Where a crane's hoist rope leaves the boom, it must not saw on the tube's edges. This part guards the exit, under the tip of a 60 mm square boom, whose outer corners are rounded at 6 mm. Distances run back from the tip's end.

The rope is 5 mm, with up to 2,225 N in it. It comes off a sheave inside the tube, centred 65 mm back and 30 mm above the underside, and bends round it at 21.5 mm radius. It drops through a slot in the tube's lower wall, 16 mm wide, from 15 to 85 mm.

The boom works from 60 degrees up to 60 down while the rope hangs plumb. So the rope slants backwards out of the slot when the boom is up, and forwards when it is down. Another plate begins at 90 mm; stay ahead of it. The part is welded on, outdoors, and 1,000 are needed a year.

The rope needs a free way out at the back and something round to lie on at the front.

With the boom 60 degrees up, the rope crosses the plate about 74 to 83 mm back. So the 16 mm slot, from 17 to 63 mm, continues as an 8 mm gap right through the rear edge.

With the boom far down, the rope bears on the slot's front end. There a groove 8 mm wide is milled over a 15 mm radius. It meets the lower face at 30 degrees, the angle at which the rope leaves with the boom 60 degrees down, so the rope leaves over no sharp edge.

The plate is S355, 5 mm thick, laser cut before milling, and galvanized after welding. At 85 mm long it ends 5 mm short of the next plate. Its 54 mm width ends 3 mm inside each side of the tube. The tube's flat is 48 mm wide, so each edge stands over a rounded corner, 0.8 mm clear of it, and the weld bridges that gap.

The model, in OpenSCAD:

```openscad
/*
Wear plate, modelled upside down: z = 0 lies against the tube and z = 5 is the lower face.

x = 0 is the tip's end, and distances back from it are negative.
*/

$fn = 96;

BOOM_DOWN = 60;
WEAR_W = 54;
WEAR_L = 85;
WEAR_T = 5;
// the rope's slot, from the tip
SLOT_W = 16;
SLOT_L = 46;
SLOT_X = 17;
// the rope runs out of the slot: rearward through a gap, forward over a saddle
RUN_W = 8;
SADDLE_R = 15;
SADDLE_X = 5;

SADDLE_Z = WEAR_T - SADDLE_R * sin(BOOM_DOWN);

module slot() {
    hull()
        for (x = [-SLOT_X - SLOT_W / 2, -SLOT_X - SLOT_L + SLOT_W / 2])
            translate([x, 0])
                circle(d = SLOT_W);
}

module gap() {
    slot_center = -SLOT_X - SLOT_L / 2;
    translate([slot_center - WEAR_L / 2, 0])
        square([WEAR_L, RUN_W], center = true);
}

module wear_plate_blank() {
    linear_extrude(WEAR_T)
        difference() {
            offset(r = 2)
                offset(delta = -2)
                    translate([-WEAR_L / 2, 0])
                        square([WEAR_L, WEAR_W], center = true);
            slot();
            gap();
        }
}

module saddle() {
    translate([-SADDLE_X, 0, SADDLE_Z])
        rotate([90, 0, 0])
            rotate_extrude()
                translate([SADDLE_R + RUN_W / 2, 0])
                    circle(d = RUN_W);
}

difference() {
    wear_plate_blank();
    saddle();
}
```
